- Holds a reducer with its pinion against a rack, and lets the mesh be set and opened.
- Datum: the pinion's axis; x away from the rack, y along it, z from the reducer's flange.
- Reducer below: pilot 90 mm, four M8 on a 108 mm circle. With its motor it weighs about 30 kg.
- Hanger above, underside at z = 20: M10 threads at x = -20 and 42, y = ±75.
- The teeth engage by 6 mm; the pinion must back clear of them. A push screw presses toward the rack at y = 0, z = 10, from x = 62.5.
- A felt wheel's M10 axle at x = -16, y = 130, an M6 earth screw and a small tube clip.
- The beam's wall stands at x = -75.6.
- Tooth force: 5.9 kN along y, 2.3 kN away from the rack, 2.1 kN along z. 60 a year.

The plate must locate the reducer exactly, yet slide. C45, 20 mm thick, fills the height up to the hanger. A laser-cut blank is faced on both sides, and the 90 mm pilot bore is cut with the face the reducer hangs on, so the pinion stands square.

Four slots, 25 x 11 mm, run across the rack. An M10 bolt can move 7.5 mm from the middle, which takes the pinion clear of its 6 mm engagement.

The push screw holds the 2.3 kN that parts the teeth. The 5.9 kN along the rack is held by friction: four M10 bolts of grade 10.9, about 40 kN each, at 0.12 give 19 kN. The 2.1 kN along z is small beside their 160 kN of clamping.

It is 125 mm wide, 13 mm clear of the beam. Lengthwise it runs from y = -90 to 165, because the felt wheel's axle rides on it and so follows every mesh setting.

The part in build123d (millimetres):

```python
"""Drive plate. The reducer hangs on its underside, z = 0."""

import math
from build123d import *

SIDES = (1, -1)  # the two signs of mirrored places
CLEAR = {4: 4.5, 5: 5.5, 6: 6.6, 8: 9, 10: 11, 12: 13.5}  # clearance holes, ISO 273 medium
PITCH = {4: 0.7, 5: 0.8, 6: 1, 8: 1.25, 10: 1.5, 12: 1.75, 16: 2, 20: 2.5}  # ISO 261 coarse
TAP_DRILL = {4: 3.3, 5: 4.2, 6: 5, 8: 6.8, 10: 8.5, 12: 10.2, 16: 14, 20: 17.5}
LEAD_IN = 0.5
TEETH = 28
FELT_TEETH = 18
RACK_STEP = 10
PINION_R, FELT_R = (n * RACK_STEP / (2 * math.pi) for n in (TEETH, FELT_TEETH))
FELT_X = FELT_R - PINION_R
FELT_Y = 130
GEAR_PILOT = 90
GEAR_CIRCLE = 108
GEAR_HOLES = [(a * GEAR_CIRCLE / math.sqrt(8), b * GEAR_CIRCLE / math.sqrt(8)) for a in SIDES for b in SIDES]
PLATE_T, PLATE_W, PLATE_FROM, PLATE_TO, PLATE_R = 20, 125, -90, 165, 10
PLATE_SLOT = 25  # lets the pinion back 7.5, clear of the 6 that the teeth engage
HANGER_L = 180
HANGER_LEG = 30
HANGER_LEG_Y = (HANGER_L - HANGER_LEG) / 2
PLATE_BOLTS = [(x, s * HANGER_LEG_Y) for x in (-20, 42) for s in SIDES]
CARRIAGE_EARTH = (40, 125)
CLIP_ARM = 11
CLIP_TAP_DEEP = 10
X, Y, Z = Vector(1, 0, 0), Vector(0, 1, 0), Vector(0, 0, 1)
DOWN = (Align.CENTER, Align.CENTER, Align.MAX)


def at(x, y, z, up=Z, along=None):
    """A place whose own z points up, and whose own x points along."""
    return Location(Plane((x, y, z), x_dir=along or (Y if abs(up.X) > 0.5 else X), z_dir=up))


def holes(places, d, depth, point=False):
    """Holes that go in against each place's own z; point: a blind hole ends in a drill's 118 degree cone."""
    with BuildPart(mode=Mode.PRIVATE) as drills:
        with Locations(*places):
            Cylinder(d / 2, depth, align=DOWN)
            if point:
                with Locations((0, 0, -depth)):
                    Cone(0, d / 2, d / 2 * math.tan(math.radians(31)), align=DOWN)
    return drills.part


def tapped(places, m, depth):
    """Blind threads: the core hole runs three pitches deeper than the thread."""
    return holes(places, m, depth) + holes(places, TAP_DRILL[m], depth + 3 * PITCH[m], point=True)


def lead_in(places, d, size=LEAD_IN):
    """Chamfers at the mouths of holes."""
    with BuildPart(mode=Mode.PRIVATE) as cones:
        with Locations(*places):
            Cone(d / 2, d / 2 + size, size, align=DOWN)
    return cones.part


PLATE_CLIP = (FELT_X + CLIP_ARM, PLATE_TO, PLATE_T / 2)

with BuildPart() as plate:
    with BuildSketch():
        with Locations((0, (PLATE_FROM + PLATE_TO) / 2)):
            RectangleRounded(PLATE_W, PLATE_TO - PLATE_FROM, PLATE_R)
        with Locations(*PLATE_BOLTS):
            SlotOverall(PLATE_SLOT, CLEAR[10], mode=Mode.SUBTRACT)
    extrude(amount=PLATE_T)
    Hole(GEAR_PILOT / 2)  # H7, for the reducer's pilot
    add(lead_in([at(0, 0, 0, -Z)], GEAR_PILOT, 2 * LEAD_IN), mode=Mode.SUBTRACT)
    with Locations(*GEAR_HOLES):
        Hole(CLEAR[8] / 2)
    with Locations((FELT_X, FELT_Y)):
        Hole(10 / 2)
    with Locations(CARRIAGE_EARTH):
        Hole(6 / 2)
    add(tapped([at(*PLATE_CLIP, Y)], 4, CLIP_TAP_DEEP), mode=Mode.SUBTRACT)

result = plate.part
```
